A bought C14 inlet has to be held in the front of a rack power strip. This part fills its bay. Datum: front face, centre of the inlet; sizes in mm.

- Inlet: flange 30.4 x 23.5 x 2, to sit flush with the front. It snaps into a cut-out of 27.5 x 19.5 with two cut upper corners, in a panel 2 thick. Its latches, 8 wide, spring out above and below behind the panel.
- Bay: 41 wide. The left neighbour's edge runs 0.9 in, from 1.1 deep. The right neighbour has a 1 thick skin to run under.
- Housing, entered endwise: mouth 39 high, lips 1.85, groove 42 high, rail at 3.95 from 17.8 off mid-height. The groove is 5.75 deep beyond 19.05, as a hook against spreading.
- Free depth beside the inlet: 15.
- Cord pull 50 N, push 100 N.
- 30,000 a year.

To bring the flange flush, the front has a pocket 2 deep with 0.4 of play all round. Behind it a ledge from 2 to 4 deep is the 2 mm panel that the inlet's latches expect.

The cord's pull comes in at the latches, above and below the inlet. A horizontal rib, 1.2 thick and 4.5 high, runs close to each and carries it to the rims at the sides, and these carry it to the tongues. With 25 N at the middle of a 38.4 span, a rib sees 240 N·mm. Counting only its own width through the face gives about 30 MPa, below ABS's 40. The 100 N push spreads over the flange and is to be tested.

The part is moulded in ABS V0, with the pocket from the front and the cut-out from the back. Rims reach 9 deep. Their feet have 0.65 radii, except 0.25 in the narrow gap beside the ledge. Tongues with hooked keys hold it in the housing.

The part in CadQuery (millimetres):

```python
"""Inlet carrier. Seen from the front, X runs to the right and Y down; Z runs from the front face to the back."""

import cadquery as cq
import math

INLET_W = 41
LAP, LAP_T, LAP_PLAY = 1, 1, 0.1
MOUTH = 39                                    # between the front lips
DRAFT = 0.5
ROOT_R = 0.4
WALL, RIB, FACE_T = 1.6, 1.2, 2
FACE_H, SEAM = MOUTH - 0.5, 0.2               # face, broken edge at each seam
SINK, GROOVE_W, GROOVE_D = 0.2, 0.5, 0.6      # sunk panel round a coupler, and the groove that frames it
TONGUE_H, PLATE_T, TRAY_H = 41, 3.8, 36       # tongues behind the lips, hollow back
KEY_H = 1.8                                   # a key on each tongue hooks into the rail and ties the walls together
LEAD_IN = 0.4                                 # on the ends of tongues and keys
RIM_H, RIM_TO = 34.8, 9                       # rims that bear a thumb's 100 N
RIB_R, GAP_R = 0.65, 0.25                     # at the feet of rims and ribs, and in a narrow gap
RECESS = (16.3, 24.25, 4.5, 2.5)
BLEND = 1
INLET_PANEL, FLANGE, FLANGE_GAP = (36, 35.6), (30.4, 23.5), 0.4
INLET_WALL = 1.5
CUT_OUT_PLAY = 0.1
LEDGE_TO, CARRIER_RIB_H = 2 * FACE_T, 4.5


def at(depth, x=0, y=0):
    return cq.Workplane("XY", origin=(x, y, depth))


def coupler(across, along, cut, radius, height, grow=0):
    """Body with the outline of an appliance coupler, with its cut corners toward -Y."""
    return (
        at(FACE_T)
        .rect(along + 2 * grow, across + 2 * grow)
        .extrude(height)
        .edges("|Z and <Y").chamfer(cut + grow * (2 - math.sqrt(2)))
        .edges("|Z and (not >Y)").fillet(max(BLEND + grow, ROOT_R))
        .edges("|Z and >Y").fillet(radius + grow)
    )


def make_plate(pitch):
    """All behind the skin of the face is set over to the right, so that no seam leads straight in."""
    face, back = pitch / 2, pitch - 2 * LAP_PLAY
    left, right = LAP - back / 2, LAP + back / 2
    plate = (
        cq.Workplane("XZ")
        .polyline([(-face, 0), (face, 0), (face, LAP_T + LAP_PLAY), (right, LAP_T + LAP_PLAY + SEAM),
                   (right, FACE_T), (left, FACE_T), (left, LAP_T), (-face, LAP_T)])
        .close()
        .extrude(FACE_H / 2, both=True)
        .faces("<Z").edges("|Y").chamfer(SEAM)
    )
    tongues = (
        at(FACE_T, LAP)
        .rect(back, TONGUE_H)
        .extrude(PLATE_T - FACE_T)
        .edges("|Z").chamfer(LEAD_IN)
        .faces(">Z").edges("|Y").chamfer(LEAD_IN)
    )
    x, y = back / 2 - LEAD_IN, RIB / 2
    key = (
        at(PLATE_T, LAP, (TONGUE_H - RIB) / 2)
        .polyline([(x, y - LEAD_IN), (x - LEAD_IN, y), (LEAD_IN - x, y), (-x, y - LEAD_IN),
                   (-x, LEAD_IN - y), (LEAD_IN - x, -y), (x - LEAD_IN, -y), (x, LEAD_IN - y)])
        .close()
        .extrude(KEY_H, taper=1)
    )
    return plate.union(tongues).union(key).union(key.mirror("XZ"))


def tray_span(pitch):
    """The inner faces of a module's two rims."""
    half = pitch / 2 - LAP_PLAY - RIB
    return LAP - half, LAP + half


def tray(xs, ys=(-TRAY_H / 2, TRAY_H / 2), floor=FACE_T, depth=RIM_TO, foot=RIB_R):
    """A hollow in the back of a module, with a radius at the foot of its walls."""
    outline = cq.Sketch().rect(xs[1] - xs[0], ys[1] - ys[0]).vertices().fillet(foot + ROOT_R).reset()
    return (
        at(depth, sum(xs) / 2, sum(ys) / 2)
        .placeSketch(outline)
        .extrude(floor - depth, taper=DRAFT)
        .faces("<Z").edges().fillet(foot)
    )


def make_solid_blank(pitch):
    foot = PLATE_T - LEAD_IN
    rims = at(foot, LAP).rect(pitch - 2 * LAP_PLAY, RIM_H).extrude(RIM_TO - foot, taper=DRAFT)
    return make_plate(pitch).union(rims)


def sunk_panel(size):
    panel = at(0).rect(*size).extrude(GROOVE_D).edges("|Z").fillet(1)
    island = (
        at(SINK)
        .rect(size[0] - 2 * GROOVE_W, size[1] - 2 * GROOVE_W)
        .extrude(GROOVE_D)
        .edges("|Z").fillet(1 - GROOVE_W)
    )
    return panel.cut(island)


def inlet_window():
    """The cut-out for the inlet."""
    return coupler(*RECESS, height=LEDGE_TO - FACE_T, grow=INLET_WALL + CUT_OUT_PLAY)


left, right = tray_span(INLET_W)
ledge, rib = FLANGE[0] / 2 + WALL, FLANGE[1] / 2 + FACE_T
inner, outer = rib - RIB / 2, rib + RIB / 2
carrier = make_solid_blank(INLET_W)
# hollows leave a ledge under the flange, and two ribs that take the pull of the cord to the rims
carrier = (
    carrier
    .cut(tray((left, right), floor=FACE_T + CARRIER_RIB_H))
    .cut(tray((left, right), (-inner, inner), LEDGE_TO))
    .cut(tray((left, -ledge), (-inner, inner), foot=GAP_R))
    .cut(tray((ledge, right), (-inner, inner)))
)
for ys in ((outer, TRAY_H / 2), (-TRAY_H / 2, -outer)):
    carrier = carrier.cut(tray((left, right), ys))
carrier = carrier.cut(sunk_panel(INLET_PANEL))
flange = (
    at(0)
    .rect(FLANGE[0] + 2 * FLANGE_GAP, FLANGE[1] + 2 * FLANGE_GAP)
    .extrude(FACE_T)
    .edges("|Z").fillet(0.5)
)
carrier = carrier.cut(flange).cut(inlet_window())

result = carrier
```
